We need the main body of the mower's opening hood, 200 a year. It keeps rain and branches off the electrics. Heights are from the ground; x is across, from the middle.

- The tracks' inner edges are at x ±475; the brackets of their upper rollers begin at x ±460 and reach 334 mm. Shaft bearings beneath reach x ±450 up to 347 mm; the battery strap reaches 523 mm, and the cutter motor 537 mm when its deck is right up. The frame's top is at 300 mm.
- Drive-end wall, 455 mm from the middle: four M5 hinge screws at x ±305 and ±335, height 328; six M5 panel screws at x 0 and ±246, heights 350 and 472.
- Far wall: a fixed switch panel, 440 mm wide and 452 mm high at its top, must stay reachable with the hood shut.
- Two 22 mm stop buttons within reach at the far end.
- On top: an antenna with an M12 stud and a screwed cap, and hollow stiffeners welded on, which need venting.

One person lifts it by a handle on the far wall.

With bearings at ±450 mm and roller brackets at ±460 mm, the width is nearly settled. I make it 910 mm square: 3.5 mm clear inside and 5 mm outside, or 20 mm to the tracks. The rim is at 308 mm and the top at 560 mm, 21 mm clear of the raised cutter motor.

At 200 a year it is laser cut as one cross from 1.5 mm DC01, about 1.34 m each way. Each side is folded twice by 45°. That gives a sloping shoulder 60 mm high, which stiffens the edge of the 790 mm flat top and sheds branches. The cross leaves the corners open, for separate pieces to be welded in.

A notch 448 mm wide and 150 mm high clears the switch panel by 4 mm at each side and 6 mm above. The stop buttons go through the far shoulder, where they face up and outward. The panel's holes are 6.4 mm, for clinch nuts. Three 5 mm holes vent the stiffeners inward, away from the rain.

The rim's edge is broken, so that it cuts no hands, and the welded hood is powder coated.

The part in FreeCAD (millimetres):

```python
"""Hood shell. z = 0 is its top face, 560 mm above the ground; the drive end is at -y."""

import math

import FreeCAD as App
import Part
from FreeCAD import Vector

SIDES = (-1, 1)
SKIN = 1.5
VENT = 5
CLEAR = {3: 3.4, 5: 5.5, 6: 6.6, 8: 9, 10: 11}
CLINCH_HOLE = {5: 6.4}
HOOD, HOOD_CHAMFER, HOOD_TOP, HOOD_RIM = 910, 60, 560, 308
HOOD_FACE = HOOD / 2
HOOD_FLAT = HOOD_FACE - HOOD_CHAMFER
RIB_X = 240
HOOD_VENT_XS = (-RIB_X, RIB_X / 2, RIB_X)  # under the hollow stiffeners
CAP_AT = (-314, 303)
CAP_SCREW_R, CAP_SCREWS, ANTENNA_THREAD = 37, 3, 12
PANEL_Z = 411
PANEL_SCREW_X, PANEL_SCREW_Z = 246, 61
HINGE_X = 320
HINGE_Z = 305
HINGE_SCREW_PITCH = 30
HINGE_UP = 23
STOP_X, STOP_DROP = 330, 40  # on the far shoulder
SWITCH_PANEL_W = 440
SWITCH_PANEL_TOP = 452
BUTTON_THREAD = 22


def bolt_circle(d, count=4, start=45):
    angles = [math.radians(start + 360 * k / count) for k in range(count)]
    return [(d / 2 * math.cos(a), d / 2 * math.sin(a)) for a in angles]


def row(pitch, count):
    return [(k - (count - 1) / 2) * pitch for k in range(count)]


def bore(d, points, normal):
    """Drills through the skin at points on its outer face."""
    return [Part.makeCylinder(d / 2, 3 * SKIN, p + normal * SKIN, normal * -1) for p in points]


def setback(t, r, angle):
    return (r + t) * math.tan(math.radians(angle) / 2)


def on_bend(centre, r, angle):
    """A point of a bend's section, at an angle from the vertical."""
    a = math.radians(angle)
    return centre + Vector(0, r * math.sin(a), r * math.cos(a))


def bend(centre, r, start, end):
    points = [on_bend(centre, r, a) for a in (start, (start + end) / 2, end)]
    return Part.Arc(*points).toShape()


def line(a, b):
    return Part.LineSegment(a, b).toShape()


PANEL_HOLES = [(x, z) for x in row(PANEL_SCREW_X, 3) for z in row(2 * PANEL_SCREW_Z, 2)]
HINGE_XS = [s * HINGE_X + dx for s in SIDES for dx in row(HINGE_SCREW_PITCH, 2)]
CAP_HOLES = bolt_circle(2 * CAP_SCREW_R, CAP_SCREWS, 90)
SKIN_BACK = setback(SKIN, SKIN, 45)
STOP_Y = HOOD_FLAT + STOP_DROP

flat = HOOD_FLAT - SKIN_BACK
top = Part.makeBox(2 * flat, 2 * flat, SKIN, Vector(-flat, -flat, -SKIN))

# section of the shoulder and wall at +y
inner, outer = SKIN, 2 * SKIN
upper = Vector(-flat, flat, -outer)
lower = Vector(-flat, HOOD_FACE - outer, -HOOD_CHAMFER - SKIN_BACK)
rim_outer = Vector(-flat, HOOD_FACE, HOOD_RIM - HOOD_TOP)
rim_inner = Vector(-flat, HOOD_FACE - SKIN, HOOD_RIM - HOOD_TOP)
section = Part.Wire([
    bend(upper, outer, 0, 45),
    line(on_bend(upper, outer, 45), on_bend(lower, outer, 45)),
    bend(lower, outer, 45, 90),
    line(on_bend(lower, outer, 90), rim_outer),
    line(rim_outer, rim_inner),
    line(rim_inner, on_bend(lower, inner, 90)),
    bend(lower, inner, 90, 45),
    line(on_bend(lower, inner, 45), on_bend(upper, inner, 45)),
    bend(upper, inner, 45, 0),
    line(on_bend(upper, inner, 0), on_bend(upper, outer, 0)),
])
side = Part.Face(section).extrude(Vector(2 * flat, 0, 0))
sides = [side.rotated(Vector(0, 0, 0), Vector(0, 0, 1), 90 * k) for k in range(4)]
shell = top.multiFuse(sides).removeSplitter()

up, front = Vector(0, 0, 1), Vector(0, -1, 0)
cuts = bore(CLINCH_HOLE[5], [Vector(x, -HOOD_FACE, PANEL_Z + z - HOOD_TOP) for x, z in PANEL_HOLES], front)
cuts += bore(CLEAR[5] + 0.5, [Vector(x, -HOOD_FACE, HINGE_Z + HINGE_UP - HOOD_TOP) for x in HINGE_XS], front)

# for the switch panel
notch_w, notch_h = SWITCH_PANEL_W + 8, 2 * (SWITCH_PANEL_TOP + 6 - HOOD_RIM)
notch = Part.makeBox(notch_w, 2 * HOOD_CHAMFER, notch_h,
                     Vector(-notch_w / 2, HOOD_FLAT, HOOD_RIM - HOOD_TOP - notch_h / 2))
notch = notch.makeFillet(6, [e for e in notch.Edges if e.BoundBox.YLength > HOOD_CHAMFER])
cuts.append(notch)

cuts += bore(BUTTON_THREAD + 0.5, [Vector(s * STOP_X, STOP_Y, -STOP_DROP) for s in SIDES], Vector(0, 1, 1).normalize())
cuts += bore(ANTENNA_THREAD + 0.5, [Vector(*CAP_AT, 0)], up)
cuts += bore(CLEAR[3], [Vector(CAP_AT[0] + x, CAP_AT[1] + y, 0) for x, y in CAP_HOLES], up)
cuts += bore(VENT, [Vector(x, 0, 0) for x in HOOD_VENT_XS], up)

result = shell.cut(cuts)
Part.show(result)
```
